Job: hold a floodlight on the front leg of a spray drone. Your piece sits between lamp and leg, and a strap behind the leg closes the clamp.

Use the leg's axis at lamp height as datum, z up the leg and −y toward the lamp. The leg is a 28 mm tube without holes at this spot. The lamp's flat back lies at y = −19 mm. It has two M4 threads, 10 mm deep, at x = 0 and z = ±10 mm. The lamp's lead leaves the leg at z = +28 mm through a grommet 11 mm wide, which must stay clear.

The lamp weighs 145 g, and its weight doubles on a hard landing. Rotors shake it at 35 to 58 Hz. Rain and chemicals reach everything. Make 4,000 a year.

Only 5 mm lies between the leg's surface and the lamp's back, so the fixing has to hide inside that depth. I put the lamp's two M4 screws in from the leg side. Their countersunk heads lie just below the bore, and the leg then traps them. A pad 13 mm wide and 34 mm long brings the material out to the lamp, with about 2.6 mm left under each head.

The half sleeve has a 3 mm wall and is about 36 mm long. It ends near z = 18 mm, clear of the lead's grommet.

Ears on both sides carry pilot holes at x = ±21 mm for 3.5 mm thread-forming screws from the strap. The ears stop 0.5 mm short of the middle plane, so the screws can tighten on the tube. It is moulded in glass-filled nylon with every hole in place, and needs no finish against rain.

CAD program (CadQuery, mm):

```python
"""Lamp saddle."""

import cadquery as cq

DRAFT = 1  # degrees, on mouldings and die castings
PILOT_D = {2.2: 1.8, 2.9: 2.3, 3.5: 2.8}  # for thread-forming screws

LEG_D = 28
SLEEVE_R = 17
SPLIT = 0.5
CLAMP_BOSS = 8.5
LAMP_BACK = -19
LAMP_PITCH = 21
LAMP_SCREWS, LAMP_SCREW_Y = [(0, 10), (0, -10)], -14.1


def make_lamp_strap(hole):
    ears = [(LAMP_PITCH, 0), (-LAMP_PITCH, 0)]
    split_plane = cq.Workplane("XZ", origin=(0, -SPLIT, 0))
    sleeve = (
        cq.Workplane("XZ")
        .polyline([(0, -18.6), (SLEEVE_R, -18), (SLEEVE_R, 18), (0, 18.6)])
        .close()
        .revolve(360, (0, 0), (0, 1))
        .intersect(split_plane.rect(60, 60).extrude(30))
    )
    flange = split_plane.placeSketch(
        cq.Sketch().rect(54, 30).vertices().fillet(5)
    ).extrude(3.3 - SPLIT, taper=DRAFT)
    bosses = (
        split_plane.pushPoints(ears)
        .circle(7.6 / 2)
        .extrude(CLAMP_BOSS - SPLIT, taper=DRAFT, combine=False)
    )
    leg = cq.Workplane("XY").circle(LEG_D / 2).extrude(20, both=True)
    holes = (
        cq.Workplane("XZ")
        .pushPoints(ears)
        .circle(hole / 2)
        .extrude(CLAMP_BOSS + 1, taper=0.5)
    )
    return sleeve.union(flange).union(bosses).cut(leg).cut(holes)


pad_start = -LEG_D / 2 - 0.5
pad = (
    cq.Workplane("XZ", origin=(0, pad_start, 0))
    .placeSketch(cq.Sketch().rect(13, 34).vertices().fillet(3))
    .extrude(pad_start - LAMP_BACK, taper=3)
)
saddle = make_lamp_strap(PILOT_D[3.5] + 0.15).union(pad)

screw = (
    cq.Workplane("XY")
    .polyline([(0, 2), (4.7, 2), (4.6, 0.1), (2.25, -2.25), (2.2, -6), (0, -6)])
    .close()
    .revolve(360, (0, 0), (0, 1))
)
for x, z in LAMP_SCREWS:
    saddle = saddle.cut(screw.translate((x, LAMP_SCREW_Y, z)))

result = saddle
```
